- Guides a copper-graphite brush, 32 x 20 mm in section and 73 mm long, that is pressed up against a turning steel ring by an 18 N spring.
- It stands on the front of a 4 mm insulating plate. Two M4 x 8 countersunk screws, 20 mm apart, come through from behind and end 4 mm past the plate's face. They must not touch the brush.
- The spring's axis, and so the brush's middle, is 14.65 mm in front of that face.
- Measured from the screws, the ring is 45 mm above and the spring's seat reaches to 29 mm below. As the brush wears, the plate is moved up with holder and seat, by 24 mm at most; the ring is then only 21 mm above the screws.
- The ring turns both ways and drags the brush sideways with a few newtons.
- Graphite and grinding dust must not jam the brush.
- One a machine, 600 a year.

A brush that tilts in its guide wears to a wedge, so the guide is a closed window rather than two clips. It is 36 mm tall, half the length of a new brush, and centred on the screws. That leaves 11 mm to the seat and 27 mm to the ring, of which 3 mm remain when the plate is right up, so the guide can't grow much taller. The window has 0.3 mm of play, so dust falls through and the brush still follows the ring.

The back wall is 4.5 mm thick. The screws reach 4 mm into it and stop half a millimetre short of the brush. That wall and half the window put the brush's middle at 14.65 mm. The other walls are 3.85 mm at the sides and 3.2 mm in front, plenty for a few newtons.

The outside, 40 x 28 mm, is sawn from S235 bar. The window is milled out and its corners are broached square. Zinc keeps rust out of the guide.

CAD program (FreeCAD, mm):

```python
"""Brush holder. The back lies on y = 0; the brush slides along z."""

import FreeCAD as App
import Part
from FreeCAD import Vector

BRUSH_W = 32
BRUSH_T = 20
BRUSH_PLAY = 0.3
HOLDER_W = 40
HOLDER_T = 28
HOLDER_H = 36
HOLDER_BACK = 4.5
HOLDER_SCREWS = 20
BRUSH_OUT = HOLDER_BACK + (BRUSH_T + BRUSH_PLAY) / 2  # the brush's middle, from the holder's back
Y = Vector(0, 1, 0)

slot_w = BRUSH_W + BRUSH_PLAY
slot_t = BRUSH_T + BRUSH_PLAY

holder = Part.makeBox(HOLDER_W, HOLDER_T, HOLDER_H, Vector(-HOLDER_W / 2, -HOLDER_T, -HOLDER_H / 2))
slot = Part.makeBox(slot_w, slot_t, HOLDER_H, Vector(-slot_w / 2, -BRUSH_OUT - slot_t / 2, -HOLDER_H / 2))
holder = holder.cut(slot)
for side in (-1, 1):
    holder = holder.cut(Part.makeCylinder(4 / 2, HOLDER_BACK, Vector(side * HOLDER_SCREWS / 2, 0, 0), -Y))

result = holder.removeSplitter()
Part.show(result)
```
